- Purpose: the lower blade's bed on a 3 m shear can be bowed rearward at mid-length to even out the blade gap. This part is the abutment that the adjusting screw pushes from.
- Screw: M16 x 50 with hexagon socket, horizontal, turned from the front. With 60 Nm on the key it pushes 60 / (0.2 x 0.016) = 19 kN.
- Behind: the screw's tip presses on the end of a 30 mm strut that leads to the bed.
- Sides: two flat ties, 12 thick and 40 wide, hold the part back. They start 100 to the left and right of the screw's axis, at its height, and run outward and rearward at 13.9° to the blade.
- Room: 50 between the strut's end and the table's front wall. The key comes through a hole in that wall.
- Set at assembly, then seldom moved; the cut shakes it.
- 60 a year, indoors.

The part turns a 19 kN push into pull in two shallow ties, so it works as a short beam in bending and tension. A piece of mild steel flat bar, 200 x 40 x 50, is sawn off, tapped M16 through the middle and welded to the ties.

- The ends stand at ±100, where the ties begin, and are as deep as the ties are wide.
- The thread runs through all 40 mm, 2.5 times its diameter.
- Height is 50, which leaves 34 beside the thread. There, bending gives 9.4 kN x 100 / (34 x 40² / 6) = 104 N/mm², and the ties' pull of 38 kN adds 28. The sum of 132 stays well under the steel's yield of 225 at this thickness.
- In the 50 mm of room it leaves 2 to the strut, so that only the screw touches it, and 8 to the front wall.

The part in OpenSCAD (millimetres):

```openscad
// Crown boss. Its screw pushes the middle of the bed against the pull of the two ties, and so evens out the blade gap

$fn = 96;

CROWN_X = 100;
CROWN_D = 40;
CROWN_H = 50;
SCREW_D = 16;
eps = 0.01;

difference() {
    cube([2 * CROWN_X, CROWN_D, CROWN_H], center = true);
    rotate([90, 0, 0])
        cylinder(d = SCREW_D, h = CROWN_D + 2 * eps, center = true);
}
```
